- One half of a clamp that joins a crossbar to a landing leg; an opposite half closes it. One clamp at each end of the bar, so 40,000 of this half a year.
- Datum: on the leg's axis, where the bar's axis meets it. The joint plane contains both axes.
- Leg: aluminium tube, 24 mm outside, running straight through.
- Crossbar: aluminium tube, 20 mm outside, 8.3 degrees off square to the leg. Its end lies 14.5 mm from the leg's axis.
- In a hard landing the legs spread and pull on the bar with about 80 N. The bar also carries a 0.6 kg radar, 18 N at three times weight.
- Neither tube may be drilled here.
- Outdoors, with stones, mud and chemicals.

With no holes allowed in the tubes, the joint has to hold by friction. Each half has two half-round shells with 3 mm walls, one 56 mm long on the leg and one reaching 50 mm out along the bar. The bar gets about 35 mm of grip.

The joint face stops 0.3 mm short of the middle plane. Two halves therefore leave a 0.6 mm gap, and the screws squeeze the tubes instead of closing plastic on plastic.

A 4 mm web joins the shells and takes three M4 screws. Two straddle the bar and the third sits on the far side of the leg. Even 1 kN of clamping on the bar holds 2 × 0.15 × 1,000 = 300 N, against the 80 N pull.

I mould it in glass-filled nylon. Since the bores are slightly less than half round, the part draws straight off its joint face without slides.

The model, in CadQuery:

```python
"""Tee half."""

from math import atan, cos, degrees, radians, tan
import cadquery as cq

LEG_D = 24
HOOP_TILT = 8.5
LEG_SPLAY = 13
BAR_D = 20
TEE_SCREWS, TEE_WEB = [(20, 23), (23, -16), (-20, 0)], 4.3
SPLIT_Z = 0.3
BAR_ANGLE = degrees(atan(tan(radians(HOOP_TILT)) * cos(radians(LEG_SPLAY))))


def along_bar(body):
    """Turn a body from the X axis onto the axis of the bar."""
    return body.rotate((0, 0, 0), (0, 0, 1), BAR_ANGLE)


def make_tee_half():
    leg = (
        cq.Workplane("XY")
        .polyline([(0, -28), (15, -27.4), (15, 27.4), (0, 28)])
        .close()
        .revolve(360, (0, 0, 0), (0, 1, 0))
        .edges("%CIRCLE")
        .fillet(1)
    )
    bar = (
        cq.Workplane("XY")
        .polyline([(0, 0), (0, 13), (49.4, 13), (50, 0)])
        .close()
        .revolve(360, (0, 0, 0), (1, 0, 0))
        .edges("%CIRCLE")
        .edges(">X")
        .fillet(1)
    )
    upper = cq.Workplane("XY", origin=(0, 0, SPLIT_Z)).box(150, 100, 30, centered=(True, True, False))

    # drafted web with rounded corners
    corners = [(-13, -22), (10, -25), (29, -22), (43, -4), (40, 17), (24, 31), (10, 25), (-13, 22), (-26, 7), (-26, -7)]
    web_outline = cq.Sketch().polygon(corners + corners[:1]).vertices().fillet(4)
    web = cq.Workplane("XY", origin=(0, 0, SPLIT_Z)).placeSketch(web_outline).extrude(TEE_WEB - SPLIT_Z, taper=1)

    leg_bore = cq.Workplane("XZ").circle(LEG_D / 2).extrude(80, both=True)
    bar_bore = along_bar(cq.Workplane("YZ").circle(BAR_D / 2).extrude(80))
    screws = cq.Workplane("XY").pushPoints(TEE_SCREWS).circle(4.5 / 2).extrude(6, taper=-1)

    return (
        leg.union(along_bar(bar))
        .intersect(upper)
        .union(web)
        .cut(leg_bore)
        .cut(bar_bore)
        .cut(screws)
    )


result = make_tee_half()
```
